The front wheel of a steel track turns on this fixed axle. Two yoke arms, 130 mm apart inside, hold it by one M16 bolt at each end. This yoke slides into the track frame, whose side plates stand 4 mm outside the bolts' heads. The wheel has two bronze bushes of 40 mm bore, 23 mm long, with their inner faces 20 mm apart; its bore is 54 mm at the bushes and opens to an oil chamber of 72 mm between them. A seal collar is pressed onto the axle beside each arm. The chain loads the wheel with up to 48 kN, and side slopes push it along the axle both ways. It runs in mud and must be filled with oil after assembly. 160 a year.

I turn it from 42CrMo4, 130 mm long, with the running surfaces at 39.92 mm for 0.08 mm of play in the bushes. Each bush passes on 24 kN at 43.5 mm from the arm, so the stress is 24,000 × 43.5 / 6,250 = 167 MPa, modest for this steel.

Side thrust goes to a collar in the middle, 52.5 mm across and 19.6 mm wide. It leaves 0.2 mm to each bush, and still passes through the wheel's 54 mm bore.

Both ends are tapped M16, 38 mm deep. Below the thread at the outer end I put a smaller M8 one for a plug, then a 6.8 mm oil way to the middle and a 5 mm cross hole out through the collar. The wheel is filled by taking out the outer bolt and the plug, and the bolt then shields the plug from stones. This must be done before the yoke slides into the frame, whose side plate then covers the bolt; to refill the wheel, the yoke has to come out again.

The part in CadQuery (millimetres):

```python
"""Idler axle."""

import cadquery as cq

AXLE_D = 40
BUSH_D = 54
COLLAR_L = 19.6
AXLE_THREAD_L = 38
OIL_WAY, OIL_PLUG = (6.8, 5), (8, 10)  # long and cross hole; thread and depth
RUN = 0.08
YOKE_IN = 65


def both_ends(half):
    """An outline and its mirror image about the first axis."""
    return [*half, *[(r, -z) for r, z in half[::-1]]]


end = YOKE_IN

r, collar, floor = (AXLE_D - RUN) / 2, BUSH_D / 2 - 0.75, end - AXLE_THREAD_L
axle = (
    cq.Workplane("XZ")
    .polyline(both_ends([(0, floor), (8, floor), (8, end), (r - 1, end), (r, end - 2), (r, COLLAR_L / 2), (collar, COLLAR_L / 2)]))
    .close()
    .revolve(360, (0, 0, 0), (0, 1, 0))
)

oil_plug = cq.Workplane("XY", origin=(0, 0, floor)).circle(OIL_PLUG[0] / 2).extrude(-OIL_PLUG[1])
long_hole = cq.Workplane("XY", origin=(0, 0, floor)).circle(OIL_WAY[0] / 2).extrude(-(floor + 4))
cross_hole = cq.Workplane("YZ").circle(OIL_WAY[1] / 2).extrude(BUSH_D / 2)

result = axle.cut(oil_plug).cut(long_hole).cut(cross_hole)
```
